Two jaws squeeze a pair of balls to lock a joint of an underwater lamp arm. This is the jaw that holds the screw.

- The balls are 25 mm, with centres 38 mm apart and necks of 10 mm.
- Closed, the jaws' facing sides stand 15 mm apart, half on each side of the balls' centres.
- An M6 screw passes midway between the balls. It is locked in this jaw, with its head outside, so that one hand can work the knob at the other end.
- A 9 mm spring round the screw pushes the jaws apart.
- The screw pulls with up to 1,700 N, and each ball should then hold about 6 N m.
- Grip must not depend on a perfect ball. Salt water.
- 360 a year.

Conical seats grip a ball on a ring whatever its exact size, where a spherical cup would touch at one spot. With an 82° cone, each newton along the screw becomes 1/sin 41° = 1.5 N on the two seats together. The cone opens at about 20 mm diameter on the inner face and ends in a 12 mm through hole, into which the ball's crown reaches.

The jaw is 9 mm thick. At the screw, half the pull acts on a 19 mm lever: 850 × 19 = 16 N m over 18 × 9 mm net, about 70 MPa. Aluminium 6061 carries that easily.

The ends have a radius of 14 mm, which leaves 4 mm round the seats, and the waist narrows to 24 mm. This keeps weight and snags down. The screw hole is tapped M6 through the full thickness. Outer edges have a 1.5 mm chamfer for gloved hands.

Milling from flat bar takes two set-ups; hard anodising protects the seats.

The part in build123d (millimetres):

```python
"""Screw jaw. z = 0 is the inner face, 7.5 mm from the balls' centres; the seats open downwards."""

import math
from build123d import *

BALL_D = 25
BALL_GAP = 38
JAW_R, JAW_T, JAW_WAIST, JAW_EYE, JAW_GAP, JAW_CHAMFER, SEAT_ANGLE = 14, 9, 12, 12, 15, 1.5, 82


def ring_of(r, count, start=0):
    return [(r * math.cos(a), r * math.sin(a)) for a in (math.radians(start + 360 * k / count) for k in range(count))]


SEAT_R = (BALL_D / 2 - JAW_GAP / 2 * math.sin(math.radians(SEAT_ANGLE / 2))) / math.cos(math.radians(SEAT_ANGLE / 2))  # where a seat meets the jaw's face


def jaw_outline():
    with BuildSketch(mode=Mode.PRIVATE) as sketch:
        with Locations(*ring_of(BALL_GAP / 2, 2)):
            Circle(JAW_R)
        Rectangle(BALL_GAP, 2 * JAW_WAIST)
        fillet([v for v in sketch.vertices() if abs(v.X) < BALL_GAP / 2 and abs(v.Y) > 1], 10)
    return sketch.sketch


hole = 6

with BuildPart() as part:
    with BuildSketch():
        add(jaw_outline())
    extrude(amount=JAW_T)
    chamfer(part.faces().sort_by(Axis.Z)[-1].edges(), JAW_CHAMFER)
    Hole(hole / 2)
    with Locations(*[Pos(at) * Rot(180, 0, 0) for at in ring_of(BALL_GAP / 2, 2)]):
        CounterSinkHole(JAW_EYE / 2, SEAT_R, counter_sink_angle=SEAT_ANGLE)

result = part.part
```
